Please design the ring gear that drives the hollow input of a robot's base reducer. Heights are from the input's flange face, upward.

- Input flange: 189.94 mm across, bore 118, six M8 threads on a 168 circle, right through its 12.9 mm.
- Pinion: 20 teeth, module 2.5, 20° pressure angle, no profile shift, 165 mm from the axis, teeth from -5 to 27. It gives 30 N m, 50 N m at peak. We need 5.6:1.
- A fixed cable sleeve, 111.6 across, passes through the middle.
- A lip seal 140 x 170 x 12 sits from 35 to 47 and must run on your part. The ceiling inside it is at 54.

There is oil outside and there are cables inside, so no oil may pass the flange joint. Top speed is about 600 rpm. We build 1,000 a year.

5.6:1 against 20 teeth means 112 teeth, 285 mm over the tips. They are 28 wide, and the pinion overlaps them by 2 mm at each side.

One piece does three jobs: gear, coupling and seal track. A 3 mm deep recess of 190 mm drops over the input flange and centres the gear. A hub of 140 mm rises through the seal, and its 118 mm bore clears the cable sleeve by 3.2 mm all round. The hub's top edge has to open the seal when it is pushed in, and a 140 mm lip needs a lead-in from about 133 mm. A 1.5 mm chamfer at 45° would leave 137 mm across, and could fold or cut the lip. So the hub tapers to 133 mm at its top, 3.5 mm deep and 7 mm long, with rounded edges; the taper starts near 44, clear of the lip, which runs near 38.

Six M8 screws clamp it. At peak they pass 50 x 5.6 = 280 N m, or 3.3 kN at their 84 mm radius, which friction carries easily. Their heads end 2 mm below the seal. An O-ring groove, 134 to 140 mm across, lies inside the screw circle, so the screw holes need no seals.

The blank is turned from a 16MnCr5 ring, drilled, hobbed and case-hardened. Flanks, pilot and seal track are ground afterwards, since hardening distorts a ring this thin.

CAD program (build123d, mm):

```python
"""Centre gear. z = 0 is the underside of the teeth, 3 mm below the input's flange face; z points up."""

import math
from collections import namedtuple
from build123d import *

FLOOR = Pos()  # the origin on the robot's floor, 290 below the input's flange face
CLEARANCE = {3: 3.4, 4: 4.5, 5: 5.5, 6: 6.6, 8: 9, 10: 11, 12: 13.5, 16: 17.5}
COUNTERBORE = {5: 10, 6: 11, 8: 15, 10: 18, 12: 20, 16: 26}
Seat = namedtuple("Seat", "at d depth floor lead corner", defaults=(None, 1, 0))  # floor: the inner diameter of its shoulder
Holes = namedtuple("Holes", "at spots d depth pitch sink reamed", defaults=(0, None, False))  # sink: (diameter, depth)
Slot = namedtuple("Slot", "at edge depth")
Groove = namedtuple("Groove", "at bore")
GROOVE_W = 3
GROOVE_DEPTH = 1.5
Screws = namedtuple("Screws", "link at spots m length grip kind", defaults=("ISO4762",))  # at: the tapped face
Gear = namedtuple("Gear", "module teeth z0 z1 shift thinned", defaults=(0, 0.025))  # thinned: off each tooth, half of its mesh's backlash


def up(z, x=0, y=0):
    return Plane((x, y, z), (1, 0, 0), (0, 0, 1))


def shifted(at, x=0, y=0, z=0, turn=0):
    return Plane(at.location * Pos(x, y, z) * Rot(0, 0, turn))


def flipped(at, z=0):
    return Plane(at.location * Pos(0, 0, z) * Rot(180, 0, 0))


def spot(r, angle, x=0, y=0):
    return x + r * math.cos(math.radians(angle)), y + r * math.sin(math.radians(angle))


def circle_of(count, r, start=0):
    return [spot(r, start + 360 * k / count) for k in range(count)]


def oblong(x0, x1, y0, y1, r=0):
    return [(x0, y0, r), (x1, y0, r), (x1, y1, r), (x0, y1, r)]


def cleared(screws, thick=None):
    """Their holes in the piece that they clamp, counterbored if it is thicker than their grip."""
    thick = thick or screws.grip
    sink = (COUNTERBORE[screws.m], thick - screws.grip) if thick > screws.grip else None
    return Holes(screws.at.offset(thick), screws.spots, CLEARANCE[screws.m], thick + 1, sink=sink)


def seen_from(place, *cuts):
    """Features given on the link, in the coordinates of a piece that lies at place."""
    return [cut._replace(at=Plane(place.location.inverse() * cut.at.location)) for cut in cuts]


def tip(gear):
    return gear.module * (gear.teeth + 2 + 2 * gear.shift)


CENTRE_GEAR = Gear(2.5, 112, 0, 28, 0, 0.1)
MOTOR_1_ANGLE = 128
INPUT_FLANGE_D, INPUT_FLANGE_Z, CENTRE_BORE = 190, 290, 118  # the hollow input of reducer 1
CENTRE_GEAR_AT = shifted(up(INPUT_FLANGE_Z - 3), turn=MOTOR_1_ANGLE)
CENTRE_GEAR_SCREWS = Screws(FLOOR, CENTRE_GEAR_AT.offset(3), circle_of(6, 84), 8, 35, 25)
CENTRE_GEAR_GROOVE = Groove(flipped(CENTRE_GEAR_SCREWS.at), 134)
# The hub tapers from 140 to 133 at its top, to lead the seal's lip on
CENTRE_GEAR_SECTION = [(CENTRE_BORE, 3, -1), (INPUT_FLANGE_D, 3), (INPUT_FLANGE_D, 0, -0.5), (tip(CENTRE_GEAR), 0), (tip(CENTRE_GEAR), 28), (140, 28), (140, 47, 2), (133, 54, 1), (CENTRE_BORE, 54, -1)]


def rounded_edges(points):
    """The edges round (x, y, corner): a corner above 0 is a radius, below 0 a chamfer."""
    if sum(a[0] * b[1] - a[1] * b[0] for a, b in zip(points, [*points[1:], points[0]])) < 0:
        points = points[::-1]
    stops = []
    for before, here, after in zip([points[-1], *points], points, [*points[1:], points[0]]):
        p, size = Vector(*here[:2]), here[2] if len(here) > 2 else 0
        a, b = (Vector(*before[:2]) - p).normalized(), (Vector(*after[:2]) - p).normalized()
        half = math.radians(a.get_angle(b)) / 2
        back = size / math.tan(half) if size > 0 else -size
        crown = p + (a + b).normalized() * (size / math.sin(half) - size) if size > 0 else None
        stops.append((p + a * back, crown, p + b * back))
    found = []
    for (start, crown, end), (onward, _, _) in zip(stops, [*stops[1:], stops[0]]):
        if crown is not None:
            found.append(Edge.make_three_point_arc(start, crown, end))
        elif (end - start).length > 1e-6:
            found.append(Edge.make_line(start, end))
        if (onward - end).length > 1e-6:
            found.append(Edge.make_line(end, onward))
    return found


def outline(at, points):
    with BuildSketch(at) as sketch:
        make_face(rounded_edges(points))
    return sketch.sketch


def slab(at, points, depth, mode=Mode.ADD, taper=0):
    extrude(outline(at, points), abs(depth), at.z_dir * math.copysign(1, depth), taper=taper, mode=mode)


def drum(at, profile, mode=Mode.ADD):
    """A revolve about at's z through (diameter, z, corner)."""
    section = outline(Plane(at.origin, at.x_dir, -at.y_dir), [(d / 2, *rest) for d, *rest in profile])
    revolve(section, Axis(at.origin, at.z_dir), mode=mode)


def round_tool(at, profile):
    with BuildPart() as tool:
        drum(at, [(0, profile[0][1]), *profile, (0, profile[-1][1])])
    return tool.part


def machine(cuts):
    """Cuts the grooves and slots, bores the seats, with their lead-in chamfers, and drills and taps the holes."""
    for at, bore in (cut for cut in cuts if isinstance(cut, Groove)):
        drum(at, oblong(bore, bore + 2 * GROOVE_W, -GROOVE_DEPTH, 0), Mode.SUBTRACT)
    for slot in (cut for cut in cuts if isinstance(cut, Slot)):
        slab(slot.at, slot.edge, -slot.depth, Mode.SUBTRACT)
    for seat in (cut for cut in cuts if isinstance(cut, Seat)):
        mouth = [(seat.d + 2 * seat.lead, 0), (seat.d, -seat.lead)] if seat.lead else [(seat.d, 0)]
        add(round_tool(seat.at, [*mouth, (seat.d, -seat.depth, seat.corner)]), mode=Mode.SUBTRACT)
    drills = []
    for holes in (cut for cut in cuts if isinstance(cut, Holes)):
        steps = [(holes.sink[0], 0), (holes.sink[0], -holes.sink[1]), (holes.d, -holes.sink[1])] if holes.sink else [(holes.d, 0)]
        steps.append((holes.d, -holes.depth))
        if holes.pitch:
            steps += [(holes.d - holes.pitch, -holes.depth), (holes.d - holes.pitch, -holes.depth - 2 * holes.pitch)]
        drill = round_tool(Plane.XY, steps)
        drills += [holes.at.location * Pos(x, y) * drill for x, y in holes.spots]
    if drills:
        add(drills, mode=Mode.SUBTRACT)


def tooth_edges(gear):
    """Involute teeth of 20 degrees, one of them on +x."""
    pitch_r, pressure = gear.module * gear.teeth / 2, math.radians(20)
    base_r, tip_r = pitch_r * math.cos(pressure), tip(gear) / 2
    root_r = tip_r - 2.25 * gear.module
    thick = gear.module * (math.pi / 2 + 2 * gear.shift * math.tan(pressure)) - gear.thinned

    def flank(r, side, k):
        roll = math.acos(min(base_r / r, 1))
        half = thick / 2 / pitch_r + math.tan(pressure) - pressure - math.tan(roll) + roll
        return Vector(*spot(r, 360 * k / gear.teeth + side * math.degrees(half)))

    foot_r, found, arcs = max(base_r, root_r), [], 1 if gear.teeth > 40 else 3
    radii = [math.sqrt(foot_r ** 2 + (tip_r ** 2 - foot_r ** 2) * (n / 2 / arcs) ** (1 if arcs == 1 else 1.5)) for n in range(2 * arcs + 1)]
    for k in range(gear.teeth):
        for side in (-1, 1):
            found += [Edge.make_three_point_arc(*(flank(r, side, k) for r in radii[2 * n:2 * n + 3])) for n in range(arcs)]
            if foot_r > root_r:
                found.append(Edge.make_line(flank(root_r, side, k), flank(foot_r, side, k)))
        found.append(Edge.make_line(flank(tip_r, -1, k), flank(tip_r, 1, k)))
        found.append(Edge.make_line(flank(root_r, 1, k), flank(root_r, -1, k + 1)))
    return found


def cut_teeth(gear):
    with BuildSketch(up(gear.z0)) as gaps:
        add(Face(Wire.make_circle(tip(gear) / 2 + 2), [Wire.combine(tooth_edges(gear._replace(shift=gear.shift - 0.002)))[0]]))
    extrude(gaps.sketch, gear.z1 - gear.z0, (0, 0, 1), clean=False, mode=Mode.SUBTRACT)


def centre_gear_cuts():
    return seen_from(CENTRE_GEAR_AT, cleared(CENTRE_GEAR_SCREWS), CENTRE_GEAR_GROOVE)


profile = CENTRE_GEAR_SECTION
cuts = centre_gear_cuts()
gear = CENTRE_GEAR

with BuildPart() as piece:
    drum(Plane.XY, profile)
    machine(cuts)
    if gear:
        cut_teeth(gear)

result = piece.part
```
